A winch has two parallel shafts 50.75 mm apart, and its user moves this arm from one to the other. Each shaft ends in a 15.85 mm seat with flats 10 mm apart and 5.5 mm long, then an M10 thread for a nut and washer. Measured outward from the seat's shoulder, the idle shaft's end stands 20.5 mm high. An 8 mm plunger, 34 mm from one of the shafts, stands 6.7 mm high.

The arm's other end carries a handle on an 8 mm threaded stem, 218 mm from the shaft. The hand pushes with up to 200 N. It is used outdoors, and 50,000 are made yearly.

The arm has to pass over the idle shaft, so it can't be straight. It lies flat on the seat, then steps outward by 22.5 mm between 19 and 40 mm from the shaft. That leaves 2 mm over the idle shaft's end and also clears the plunger.

Flat S355, 22 × 6 mm, can be pierced, trimmed and bent in one progressive die, then zinc plated. The bends have an inside radius of 8 mm, more than the thickness.

At the hub the hole leaves about 6 mm of metal beside each flat. A 200 N push gives 43.6 N m there, or about 100 MPa of bending. The hole's flats are 10.1 mm apart, for an easy change. The hub is 0.5 mm thicker than the seat is long, so the nut grips it firmly. The outer hole is 8.4 mm, and both ends are rounded.

The model, in OpenSCAD:

```openscad
// Crank arm. The hub lies on z = 0 and the arm runs up +y, offset to -z.

$fn = 96;
eps = 0.01;

SEAT_D = 16;
KEY_PLAY = 0.1;
CRANK_AF = 10;
ARM_T = 6;
CRANK_W = 22;
CRANK_R = 218;
CRANK_END = 14;
CRANK_BEND_R = 8;
CRANK_OFFSET = 22.5;
CRANK_KNEES = [19, 40];  // on either shaft the arm passes over the end of the other, and over the plunger
SPINDLE_HOLE = 8.4;

depth = CRANK_OFFSET + ARM_T;

// Points on an arc about c, from angle a1 to angle a2.
function arc(c, r, a1, a2) =
    let (n = ceil(abs(a2 - a1) / 360 * $fn))
    [for (i = [0:n]) let (a = a1 + (a2 - a1) * i / n) c + r * [cos(a), sin(a)]];

// A circle with two flats, which face +x and -x.
module flatted(d, across) {
    intersection() {
        circle(d = d);
        square([across, d + 1], center = true);
    }
}

// A strip of thickness t with two opposite bends, with inside bend radii.
// Its ends run eps past the outline.
module bent_strip(t, width, radius) {
    start = -CRANK_END - eps;
    end = CRANK_R + CRANK_END + eps;
    bend = atan2(CRANK_OFFSET, CRANK_KNEES[1] - CRANK_KNEES[0]);
    // the bends start and end this far before and after the knees
    m = (radius + t / 2) * tan(bend / 2);
    c1 = [CRANK_KNEES[0] - m, -t - radius];
    c2 = [CRANK_KNEES[1] + m, -CRANK_OFFSET + radius];

    rotate([90, 0, 90])
        linear_extrude(width, center = true)
            polygon(concat(
                [[start, 0]],
                arc(c1, radius + t, 90, 90 - bend),
                arc(c2, radius, 270 - bend, 270),
                [[end, -CRANK_OFFSET], [end, -CRANK_OFFSET - t]],
                arc(c2, radius + t, 270, 270 - bend),
                arc(c1, radius, 90 - bend, 90),
                [[start, -t]]
            ));
}

module outline() {
    r = CRANK_W / 2 - 1;
    translate([0, CRANK_R / 2])
        offset(r = r)
            offset(delta = -r)
                square([CRANK_W, CRANK_R + 2 * CRANK_END], center = true);
}

module seat() {
    flatted(SEAT_D, CRANK_AF + KEY_PLAY);
}

module spindle_hole() {
    translate([0, CRANK_R])
        circle(d = SPINDLE_HOLE);
}

intersection() {
    bent_strip(ARM_T, CRANK_W + 2 * eps, CRANK_BEND_R);
    translate([0, 0, -depth - eps])
        linear_extrude(depth + 2 * eps)
            difference() {
                outline();
                seat();
                spindle_hole();
            }
}
```
